This wheel cranks a small rotary table, by its rim for fine setting and by two screw-in handles for feeding.

Distances run outwards from the end face of the shaft's bearing sleeve:
- Shaft: 8 mm, ending at 35, with M8 thread from 23 and a flat centred at 18 for an M5 set screw.
- A self-locking nut, 13 mm across flats and 9.2 mm high, pulls the wheel inwards to set end float. A socket must reach it.
- Thrust ring: 12 mm bore, from 0 to 4, pressed on.
- Dial: 15 mm bore from 4 to 11.9, slipping on the wheel; outside 39 mm, ending at 13.
- Wave washer, 16 x 22 mm, in the dial's end from 11.9, squeezed to 1.6 mm against the wheel.
- Handles: 7 mm, with M6 studs 9 mm long.
- The shaft's axis is 31 mm above the mill's table.
- Torque about 0.6 N m; oily hands.
- 1,500 a year.

Everything here is round and shares one axis, so it is turned in one piece from free-cutting 11SMnPb30 and blackened.

The spigot goes in steps: 12.03 mm for the press fit of the ring, then 14.96 mm for the dial to slip on. The hub face follows at 13.5 mm, which leaves the washer its 1.6 mm.

With the axis at 31 mm, a 58 mm rim clears the mill's table by 2 mm. It has a diamond knurl for wet fingers. The handles sit at 23 mm radius, where 0.6 N m takes 26 N, in tapped holes through the 13 mm thick rim.

The nut lies in a well 22 mm wide and 10 mm deep, with room for a socket, so nothing stands up between the handles. The set screw's hole goes through the 36 mm hub, between dial and rim, where a key can reach it.

The model, in build123d:

```python
"""Handwheel. Z runs outwards along the shaft; the end face of the bearing sleeve is at z = 63 (SLEEVE_TO)."""

from math import cos, pi, radians, sin
from build123d import *

PLAY = 0.04
PRESS = 0.03
EDGE = 0.5
KNURL, KNURL_PITCH = 0.3, 1.2  # DIN 82 knurls
JOURNAL_D = 12
STUB_D = 8
SLEEVE_TO = 63
DIAL_SEAT = 67
SPIGOT_D = 15
HUB_D, HUB_FROM, RIM_D, RIM_FROM, RIM_TO, RIM_EDGE = 36, 76.5, 58, 85, 98, 1.5
NUT_SEAT = 88
NUT_WELL = 22
FLAT_AT = 81
HANDLE_R = 23
HANDLE_M = 6
SPIGOT_FROM = SLEEVE_TO + 0.5
HANDWHEEL = [(STUB_D, SPIGOT_FROM), (JOURNAL_D + PRESS, SPIGOT_FROM, 0.3), (JOURNAL_D + PRESS, DIAL_SEAT), (SPIGOT_D - PLAY, DIAL_SEAT), (SPIGOT_D - PLAY, HUB_FROM), (HUB_D, HUB_FROM, EDGE),
             (HUB_D, RIM_FROM, 1), (RIM_D, RIM_FROM, RIM_EDGE), (RIM_D, RIM_TO, RIM_EDGE), (NUT_WELL, RIM_TO, EDGE), (NUT_WELL, NUT_SEAT), (STUB_D, NUT_SEAT)]
UP = (Align.CENTER, Align.CENTER, Align.MIN)
CUT = Mode.SUBTRACT


def polar(r, angle):
    return r * cos(radians(angle)), r * sin(radians(angle))


def corners(rows):
    """The points of a turned outline, with its chamfers."""
    points = []
    for before, (d, z, *size), after in zip(rows[-1:] + rows, rows, rows[1:] + rows[:1]):
        here = Vector(d / 2, z)
        points += [here + (Vector(o[0] / 2, o[1]) - here).normalized() * size[0] for o in (before, after)] if size else [here]
    return [(p.X, p.Y) for p in points]


def turned(rows, y=0):
    with BuildSketch(Plane.XZ.offset(-y)) as outline:
        with BuildLine():
            Polyline(corners(rows), close=True)
        make_face()
    revolve(outline.sketch, Axis((0, y, 0), (0, 0, 1)))


def diamond_knurl(d, z0, z1, rows=8):
    """A band of pyramids takes the place of the rim."""
    count = 2 * round(pi * d / KNURL_PITCH)
    point = lambda i, j: (*polar(d / 2 - (0 if (i + j) % 2 else KNURL), 360 * i / count), z0 + (z1 - z0) * j / rows)
    flanks = [[point(i + (i + j) % 2, j), point(i + 1 - (i + j) % 2, j + 1), point(i + (i + j + k + 1) % 2, j + k)] for i in range(count) for j in range(rows) for k in (0, 1)]
    ends = [[point(i, j) for i in range(count)] for j in (0, rows)]
    with BuildSketch(Plane.XY.offset(z0)) as rim:
        Circle(d)
        Circle(d / 2 - 1, mode=CUT)
    extrude(rim.sketch, z1 - z0, mode=CUT)
    add(Solid(Shell([Face(Wire.make_polygon(points)) for points in flanks + ends])) - Solid.make_cylinder(d / 2 - 1, z1))


with BuildPart() as wheel:
    turned(HANDWHEEL)
    with Locations((HANDLE_R, 0, RIM_TO), (-HANDLE_R, 0, RIM_TO)):
        Hole(HANDLE_M / 2)
    with Locations(Pos(0, 0, FLAT_AT) * Rot(0, -90, 0)):
        Cylinder(2.5, HUB_D / 2, align=UP, mode=CUT)
    diamond_knurl(RIM_D, RIM_FROM + RIM_EDGE, RIM_TO - RIM_EDGE)

result = wheel.part
```
